The load-bearing floor of a fog head: a polypropylene bath hangs in it, and a fog manifold is sealed down on top. Datum: the head's axis; angles run from the front.

- It lies in a ring of 200 mm bore and closes it: a ledge in the ring, 192 mm across inside, holds a foam seal under the piece's edge.
- Bath: spigot 99 mm across, 6 mm long, to be joined without a leak.
- Four M4 screws from below, 57 mm out, at 20, 140, 220 and 340 degrees, with supports under the piece.
- Tapping screws of 3.5 mm, also from below: nine 78 mm out, every 40 degrees from 20, and three 61 mm out at 60, 180 and 300 degrees.
- A board hangs under it from two M3 studs, 70 mm back and 37 mm to each side.
- An M6 hose barb drains the rim, 90 mm to the front.
- It is wet with peroxide all day.

200 a year.

The joint to the bath settles the material. Polypropylene can be hot-gas welded to a polypropylene bath, which leaves no seal to age, and it stands peroxide. All features are round holes in a flat disc, so it is laser-cut from sheet, then drilled, tapped and chamfered.

The sheet is 6 mm thick. That matches the bath's spigot, whose end comes level with the top for the weld and the manifold, and it gives thread for the M3 studs and the M6 barb.

The disc is 199.4 mm across, 0.3 mm smaller than the ring all round. The middle hole is 99.3 mm, a close fit for welding. Its top edge has a chamfer of 2 mm at 45 degrees; the weld fills it and is then trimmed level with the top. A square edge would leave the weld no groove: the bead would stand up under the manifold's seal, which begins 50 mm out, and trimmed level it would hardly hold. The M4 holes are 4.5 mm and leave 5 mm of sheet to the middle hole, and 3 mm to its chamfer. The tapping screws pass through 3.8 mm holes, so they pull the manifold down onto the disc.

CAD program (CadQuery, mm):

```python
"""Head disc. Closes the manifold's channels and carries all that is in the head."""

import math
import cadquery as cq

NOZZLES = 9
RING_BORE = 100
DISC_T = 6
BATH_SPIGOT = 99
WELD_GROOVE = 2  # chamfer that the weld to the bath fills; the weld is then trimmed level
BATH_BARB_R = 30
INNER_R = 57
OUTER_R = 78
DOME_BOSS_R = 61
FOG_BOARD_Y = 70
FOG_BOARD_PITCH = 74
DRAIN_R = 90
CLEAR = {3: 3.4, 4: 4.5, 5: 5.5, 6: 6.6}
TAPPING_CLEAR = 3.8


def polar(r, angles):
    """Points round the head's axis, from the front."""
    return [(r * math.sin(math.radians(a)), -r * math.cos(math.radians(a))) for a in angles]


def pair(pitch):
    return [(s * pitch / 2, 0) for s in (-1, 1)]


NOZZLE_ANGLES = [k * 360 / NOZZLES for k in range(NOZZLES)]
MANIFOLD_BOLTS, DOME_ANGLES = polar(OUTER_R, [a + 180 / NOZZLES for a in NOZZLE_ANGLES]), (60, 180, 300)
HEAD_BOLTS, DOME_BOLTS = polar(INNER_R, (20, 140, 220, 340)), polar(DOME_BOSS_R, DOME_ANGLES)
FOG_BOARD_BOLTS, BARBS = [(x, FOG_BOARD_Y) for x, _ in pair(FOG_BOARD_PITCH)], [(BATH_BARB_R, 0), (-BATH_BARB_R, 0), (0, -DRAIN_R)]  # feed, overflow, gutter


disc = (
    cq.Workplane("XY")
    .circle(RING_BORE - 0.3)
    .circle((BATH_SPIGOT + 0.3) / 2)
    .pushPoints(HEAD_BOLTS).circle(CLEAR[4] / 2)
    .pushPoints(MANIFOLD_BOLTS + DOME_BOLTS).circle(TAPPING_CLEAR / 2)
    .pushPoints(FOG_BOARD_BOLTS).circle(3 / 2)
    .pushPoints(BARBS[2:]).circle(6 / 2)
    .extrude(DISC_T)
    .faces(">Z").edges(cq.selectors.RadiusNthSelector(-2)).chamfer(WELD_GROOVE)  # the middle hole's top edge
)

result = disc
```
